A belt's return wheel is carried by this part, which a fitter shifts up to 4 mm each way to set the tension. Measure from the wheel's M5 axle at mid-stroke, with x away from the rail. The part lies on a 3 mm plate that has a guide slot 4 mm wide, 9 mm above the axle, from x = −14.5 to 10.5. The wheel's bearing has an inner ring 8.5 mm across, with its face 4.5 mm off the plate; its 16 mm outer ring must not rub. An M3 set screw, 9 mm above the axle and 1.7 mm off the plate, pushes off the rail's end at x = −20. The belt pulls the axle towards the rail with up to 204 N, 10 mm off the plate. There is room for 14 mm towards the rail, 9 mm away from it, 18 mm above and 15 mm below. Indoors, 200 a year.

The screw pushes 9 mm above the belt's pull, so the part wants to turn: 204 × 9 = 1840 N mm. A tongue 16 mm long and 3.7 mm wide runs in the guide slot and holds it within about 1°.

The tongue also makes room for the thread. The screw's axis is only 1.7 mm off the plate, so a flat slab would leave 0.2 mm under an M3 hole. With the tongue's 2.5 mm there is 2.7 mm, along all 16 mm of thread.

The body is 16 x 20 x 4 mm. A boss, 8.5 mm across, rises 0.5 mm above it and touches only the bearing's inner ring. The axle's hole is 5.1 mm.

I mill it from 6061-T6 flat bar in two set-ups, one for each side, then drill and tap the cross hole in a jig.

The part in CadQuery (millimetres):

```python
"""Idler slider. It carries the idler's axle; z = 0 lies on the plate."""

import cadquery as cq

RAIL_W = 20
FACE_Y = RAIL_W / 2
M5_HOLE = 5.1
LEAD_IN = 0.3
BEARING_W = 5
BEARING_RING_D = 8.5
SHIM_T = 1
PACK_W = 2 * BEARING_W + SHIM_T
M3 = 3
SLIDER_L, SLIDER_W, SLIDER_T, SLIDER_R = 16, 20, 4, 1
SLIDER_X, SLIDER_Y = -2, 3  # its middle, from the axle
SLIDER_H = FACE_Y - PACK_W / 2  # over the boss, which bears on the inner ring only
JACK_UP = 9
JACK_OUT = 1.7
TONGUE_W = 3.7
TONGUE_H = 2.5
ON = (True, True, False)

plate = (
    cq.Workplane("XY", origin=(SLIDER_X, SLIDER_Y, 0))
    .box(SLIDER_L, SLIDER_W, SLIDER_T, centered=ON)
    .edges("|Z")
    .fillet(SLIDER_R)
)
boss = cq.Workplane("XY").circle(BEARING_RING_D / 2).extrude(SLIDER_H)
tongue = cq.Workplane("XY", origin=(SLIDER_X, JACK_UP, -TONGUE_H)).box(
    SLIDER_L, TONGUE_W, TONGUE_H, centered=ON
)

slider = (
    plate.union(boss)
    .union(tongue)
    .copyWorkplane(cq.Workplane("XY", origin=(0, 0, SLIDER_H)))
    .cskHole(M5_HOLE, M5_HOLE + 2 * LEAD_IN, 90)
    .copyWorkplane(
        cq.Workplane("YZ", origin=(SLIDER_X + SLIDER_L / 2, JACK_UP, JACK_OUT))
    )
    .hole(M3)  # tapped for the jack screw
)

result = slider
```
